We need the lower shell of a small servo, 60,000 a year, closing the case under the circuit board and clamping the lead. Heights are from its underside, y from the middle. It meets the case above at 6.4 mm, on an outline of 23.6 x 11.5 mm with 1.1 mm corners. Inside that case the end walls stand at y ±11.0, and the screw bosses begin at x ±3.0. Four 1.2 mm screws at x ±4.4, y ±10.45 come up from below; their heads, 2.4 x 0.7 mm, may not stand proud. The board's underside lies at 2.0, with a foam pad squeezed to 1.2 mm beneath it. A motor 10 mm across reaches down to 2.8 at y -4.9. Three 1.1 mm wires lie side by side, their undersides at 2.8, and leave through the +y end, where a tongue on the case presses on them.

The pad sets the floor: 2.0 less 1.2 leaves 0.8 mm, and the walls match it. Beside the motor the room is widened to a radius of 5.1 mm, which thins the wall to 0.65 mm there.

It is moulded in PA6-GF30 as a plain tray with 0.5 degrees of draft. The corners are notched 0.7 mm deep, so the screw heads finish flush, and a step inside keeps material over each notch. Clearance holes are 1.3 mm.

Four ribs beside the screw bosses rise 0.6 mm above the seam as lips. They fit between the case's bosses and end walls with 0.05 mm of play, and register the cover both ways. The lead's notch is 3.5 mm wide at its floor for 3.3 mm of wire, and flares by 3 degrees a side so that the tongue enters easily.

The part in build123d (millimetres):

```python
"""Bottom cover. Tray round the board. Origin: the middle of its underside."""

from build123d import *

LENGTH = 23.6
WIDTH = 11.5
CORNER, WALL, DRAFT = 1.1, 0.8, 0.5
LOWER_SEAM = 6.4
UPPER_SEAM = 15.1  # top of the case above
LIP_HIGH, LIP_WIDE, LIP_THICK, LIP_PLAY = 0.6, 0.9, 0.6, 0.05  # registers between the shells
EDGE = 0.2
HEAD_D = 2.4
HEAD_HIGH = 0.7
SCREW_X, SCREW_Y, SCREW_BOSS = 4.4, 10.45, 1.4
SCREW_CLEAR = 1.3
MODULE = 0.3
PINION, FIRST_WHEEL, WHEEL = (8, 0.5, 3.23, 0.01), (28, -0.5, 8.7, 0.03), (30, -0.5, 9.35, 0.01)
OUTPUT_Y = 6.2
PIN_Y = OUTPUT_Y - MODULE * (PINION[0] + WHEEL[0]) / 2
MOTOR_Y = PIN_Y - MODULE * (PINION[0] + FIRST_WHEEL[0]) / 2
UNDER_DECK = UPPER_SEAM - WALL
MOTOR_D = 10.0
MOTOR_LONG = 11.5
BOARD_TOP = UNDER_DECK - MOTOR_LONG
WIRE_D = 1.1
NOTCH_WIDE = 3 * WIRE_D + 0.2
NOTCH_DRAFT = 3
UP = (Align.CENTER, Align.CENTER, Align.MIN)


def level(z, origin=0.0):
    """The level plane at height z, for a piece whose origin lies at height origin."""
    return Plane.XY.offset(z - origin)


def screw_places():
    return GridLocations(2 * SCREW_X, 2 * SCREW_Y, 2, 2)


def corner_blocks(reach):
    """Plan of the four corners, as far as reach inside each screw."""
    with BuildSketch() as plan:
        with GridLocations(2 * (SCREW_X + reach), 2 * (SCREW_Y + reach), 2, 2):
            RectangleRounded(4 * reach, 4 * reach, reach)
    return plan.sketch


def lead_notch():
    with BuildPart() as notch:
        with BuildSketch(level(BOARD_TOP)):
            with Locations((0, LENGTH / 2 - WALL)):
                Rectangle(NOTCH_WIDE, 3 * WALL)
        extrude(amount=LOWER_SEAM, taper=-NOTCH_DRAFT)
    return notch.part


with BuildPart() as cover:
    with BuildSketch(level(LOWER_SEAM)):
        RectangleRounded(WIDTH, LENGTH, CORNER)
    extrude(amount=-LOWER_SEAM, taper=DRAFT)
    fillet(cover.faces().sort_by(Axis.Z)[0].edges(), EDGE)
    # room, widened for the motor, with a rib beside each screw boss
    lip_x, lip_y = SCREW_X - SCREW_BOSS - LIP_PLAY - LIP_WIDE / 2, LENGTH / 2 - WALL - LIP_PLAY - LIP_THICK / 2
    with BuildSketch(level(LOWER_SEAM)):
        Rectangle(WIDTH - 2 * WALL, LENGTH - 2 * WALL)
        add(corner_blocks(SCREW_BOSS), mode=Mode.SUBTRACT)
        with GridLocations(2 * lip_x + LIP_WIDE, 2 * lip_y + LIP_THICK, 2, 2):
            Rectangle(2 * LIP_WIDE, 2 * LIP_THICK, mode=Mode.SUBTRACT)
    extrude(amount=WALL - LOWER_SEAM, taper=DRAFT, mode=Mode.SUBTRACT)
    with BuildSketch(level(LOWER_SEAM)):
        with Locations((0, MOTOR_Y)):
            Circle(MOTOR_D / 2 + 0.1)
    extrude(amount=WALL - LOWER_SEAM, taper=DRAFT, mode=Mode.SUBTRACT)
    # the ribs rise as lips between the bosses of the middle case
    with BuildSketch(level(LOWER_SEAM)):
        with GridLocations(2 * lip_x, 2 * lip_y, 2, 2):
            Rectangle(LIP_WIDE, LIP_THICK)
    extrude(amount=LIP_HIGH, taper=3)
    # corner notches for the screw heads, with a step over them inside
    with BuildSketch(level(WALL)):
        add(corner_blocks(SCREW_BOSS + 0.6))
        RectangleRounded(WIDTH - WALL, LENGTH - WALL, CORNER, mode=Mode.INTERSECT)
    extrude(amount=HEAD_HIGH)
    with BuildSketch():
        add(corner_blocks(HEAD_D / 2 + 0.1))
    extrude(amount=HEAD_HIGH, mode=Mode.SUBTRACT)
    with screw_places():
        Cylinder(SCREW_CLEAR / 2, LOWER_SEAM, align=UP, mode=Mode.SUBTRACT)
    # the lead's notch
    add(lead_notch(), mode=Mode.SUBTRACT)

result = cover.part
```
